Builders of model aircraft push this lever by hand onto a servo's splined output and hook a 1 mm wire pushrod into it, which must move at least 8 mm as the output swings 45 degrees each way, in whichever direction the model needs. The spline has 20 straight-sided teeth, 3.9 mm over the tips and 3.5 at the roots, and ends 2.1 above a fixed collar 8.6 across; a 1.7 screw with a head 3.6 across and 0.9 high holds the lever on, and 5.8 of height is free above the collar. Gusts load it with up to 0.42 N m outdoors, and 30,000 are needed a year.

An 8 mm stroke over 90 degrees needs a hole at least 8 / (2 x sin 45°) = 5.7 mm from the axis. The outer holes are at 7, which gives 9.9; those at 5 give 7.1 for finer movement. Four arms, 17 mm across, serve any direction. The holes are 1.1, as 1.0, the wire's own size, would leave it no room to turn.

It is moulded in unfilled PA6, tough enough to bend before it snaps. The socket is 0.04 smaller than the spline, so it pushes on tight, and a lead-in helps it start. The hub is 6.2 across and runs 0.3 above the collar. The screw's head sits 0.5 deep in a recess.

The arms are 1.4 thick and narrow from 5.6 at the root to 4 at the tips. A gust pulls 0.42 / 0.007 = 60 N at the outer hole, and at the hub's edge, 3.9 further in, that would bend an arm with a root of only 4.2 to about 60 MPa. Damp nylon starts to yield at about 45, so such an arm would be loaded a third too high and might stay bent. With the root at 5.6, the arms are 5.5 wide at the hub's edge, where the gust gives 60 x 3.9 / (1.4 x 5.5² / 6) = 33 MPa. Even a brief peak still has to be tested.

The model, in CadQuery:

```python
"""Horn. z = 0 is the hub's underside, 0.3 above the collar; SPLINE_TOP, HORN_TOP and HUB_Z are heights above the servo's underside, where the collar ends at 27."""

from math import cos, hypot, pi, sin
import cadquery as cq

SHORT_DRAFT = 1
LEAD_IN = 0.3
EDGE_BREAK = 0.1
SPLINE_TEETH, SPLINE_D, SPLINE_ROOT_D, SERRATION_LAND, SPLINE_TOP = 20, 3.9, 3.5, 0.2, 29.1  # land in pitches
SPLINE_GRIP = 0.04  # the horn pushes on tight
HORN_TOP, HORN_T, HORN_SPAN, ARM_ROOT_W, ARM_TIP_W, ARM_TIP_R, ARM_ROOT_R, HORN_EDGE_R = 30.2, 1.4, 17, 5.6, 4, 1.4, 0.8, 0.3
HUB_D, HUB_Z, RECESS_D, RECESS_DEPTH = 6.2, 27.3, 3.9, 0.5
HORN_HOLE_D = 1.8
LINK_HOLE_D, LINK_RADII = 1.1, (5, 7)  # for 1 mm pushrod wire, with room to turn


def underside(z):
    """A sketch plane that looks down."""
    return cq.Plane(origin=(0, 0, z), xDir=(1, 0, 0), normal=(0, 0, -1))


def polar(r, angle):
    return r * cos(angle), r * sin(angle)


def serration(teeth, tip_d, root_d, grip=0):
    """Straight-sided teeth round a shaft; the socket that takes them is smaller by its grip."""
    corners = [(tip_d, -SERRATION_LAND / 2), (tip_d, SERRATION_LAND / 2), (root_d, (1 - SERRATION_LAND) / 2), (root_d, (1 + SERRATION_LAND) / 2)]
    points = [polar((d - grip) / 2, (k + share) * 2 * pi / teeth) for k in range(teeth) for d, share in corners]
    return cq.Workplane("XY").polyline(points).close()


def from_axis(edge):
    return hypot(edge.Center().x, edge.Center().y)


top = HORN_TOP - HUB_Z
socket = serration(SPLINE_TEETH, SPLINE_D, SPLINE_ROOT_D, SPLINE_GRIP).extrude(SPLINE_TOP - HUB_Z)
arm = [(ARM_ROOT_W / 2, -ARM_ROOT_W / 2), (HORN_SPAN / 2, -ARM_TIP_W / 2), (HORN_SPAN / 2, ARM_TIP_W / 2)]
cross = [(x * c - y * s, x * s + y * c) for c, s in ((1, 0), (0, 1), (-1, 0), (0, -1)) for x, y in arm]

horn = (
    cq.Workplane("XY", origin=(0, 0, top - HORN_T))
    .polyline(cross)
    .close()
    .extrude(HORN_T)
    .edges("|Z")
    .filter(lambda e: from_axis(e) > HUB_D)
    .fillet(ARM_TIP_R)
    .edges("|Z")
    .filter(lambda e: from_axis(e) < HUB_D)
    .fillet(ARM_ROOT_R)
    .faces(">Z")
    .edges()
    .fillet(HORN_EDGE_R)
)
hub = cq.Workplane(underside(top - HORN_T)).circle(HUB_D / 2).extrude(top - HORN_T, taper=SHORT_DRAFT)
horn = horn.union(hub)

# splined socket with its lead-in
lead_in = cq.Solid.makeCone(SPLINE_D / 2 + EDGE_BREAK, SPLINE_ROOT_D / 2 - EDGE_BREAK, LEAD_IN)
horn = horn.cut(socket).cut(cq.Workplane(obj=lead_in))

horn = horn.faces(">Z").workplane(origin=(0, 0, top)).cboreHole(HORN_HOLE_D, RECESS_D, RECESS_DEPTH)
for radius in LINK_RADII:
    horn = horn.polarArray(radius, 0, 360, 4).hole(LINK_HOLE_D)

result = horn
```
